- Side plate of a lift table's outer scissor frame; it swings between 5° and 61° from level.
- Datum: the lower roller's axis, with distances along the arm.
- 0 and 750 mm: 20 mm pins for the base roller and the deck pivot, each also held by a 28 mm boss, 32 mm long, on the outer face.
- 375 mm: pivot to the inner frame, in a pressed bush of 23 mm outside diameter.
- 140 mm: a 25 mm cross tube is welded to the inner face.
- 690 mm: a 25 mm tie bar, tapped M10, goes in after the inner frame.
- Room, lowered: the base's cross beam is 25 mm below the lower axis and the deck's sheet 25 mm above the upper one. Ribs 8 mm deep cross the arm under the sheet; the nearest lies 97 to 137 mm behind the upper axis, measured level.
- Worst load: 2,450 N down at each end, 4,900 N up at the middle.
- Number: 4,000 a year, for indoor use.

This arm is a beam held at its middle, so it is deepest there: 60 mm, tapering to 36 mm at the ends. The bending moment is 2,450 N x 375 mm = 919 Nm. With the bush's hole taken out, a 10 mm plate sees 162 MPa, less than half the yield of S355. The 18 mm end radii leave 7 mm to the cross beam and to the deck's sheet. The tightest place is under the nearest rib: its underside is 17 mm above the upper axis and the arm's edge there 12.5 mm, which leaves 4.5 mm.

The plate is laser cut with its pivot holes undersize. They are reamed after the bosses and cross tube are welded on: 20 mm through plate and boss together, 23 mm for the bush.

The hole at 690 mm is a plain 11 mm clearance for the tie bar's M10 bolt. A welded bar there would keep the inner frame out.

The model, in FreeCAD:

```python
"""Outer arm."""

import math

import FreeCAD as App
import Part
from FreeCAD import Vector

ARM_L = 750
PLATE_T = 10
PIN_D = 20
BUSH_D = 23
TIE_AT = 690

END_R = 18
MID_R = 30

# unit normal of the upper left flank, tangent to the end and middle circles
nx = (END_R - MID_R) / (ARM_L / 2)
ny = math.sqrt(1 - nx**2)

end_x, end_y = END_R * nx, END_R * ny
mid_x, mid_y = MID_R * nx, MID_R * ny

z = -PLATE_T / 2

p1 = Vector(end_x, end_y, z)
p2 = Vector(ARM_L / 2 + mid_x, mid_y, z)
p3 = Vector(ARM_L / 2 - mid_x, mid_y, z)
p4 = Vector(ARM_L - end_x, end_y, z)
p5 = Vector(ARM_L - end_x, -end_y, z)
p6 = Vector(ARM_L / 2 - mid_x, -mid_y, z)
p7 = Vector(ARM_L / 2 + mid_x, -mid_y, z)
p8 = Vector(end_x, -end_y, z)

outline = Part.Wire([
    Part.LineSegment(p1, p2).toShape(),
    Part.Arc(p2, Vector(ARM_L / 2, MID_R, z), p3).toShape(),
    Part.LineSegment(p3, p4).toShape(),
    Part.Arc(p4, Vector(ARM_L + END_R, 0, z), p5).toShape(),
    Part.LineSegment(p5, p6).toShape(),
    Part.Arc(p6, Vector(ARM_L / 2, -MID_R, z), p7).toShape(),
    Part.LineSegment(p7, p8).toShape(),
    Part.Arc(p8, Vector(-END_R, 0, z), p1).toShape(),
])
plate = Part.Face(outline).extrude(Vector(0, 0, PLATE_T))

holes = [
    Part.makeCylinder(d / 2, PLATE_T, Vector(x, 0, z))
    for x, d in [(0, PIN_D), (ARM_L, PIN_D), (ARM_L / 2, BUSH_D), (TIE_AT, 11)]
]

result = plate.cut(holes)
Part.show(result)
```
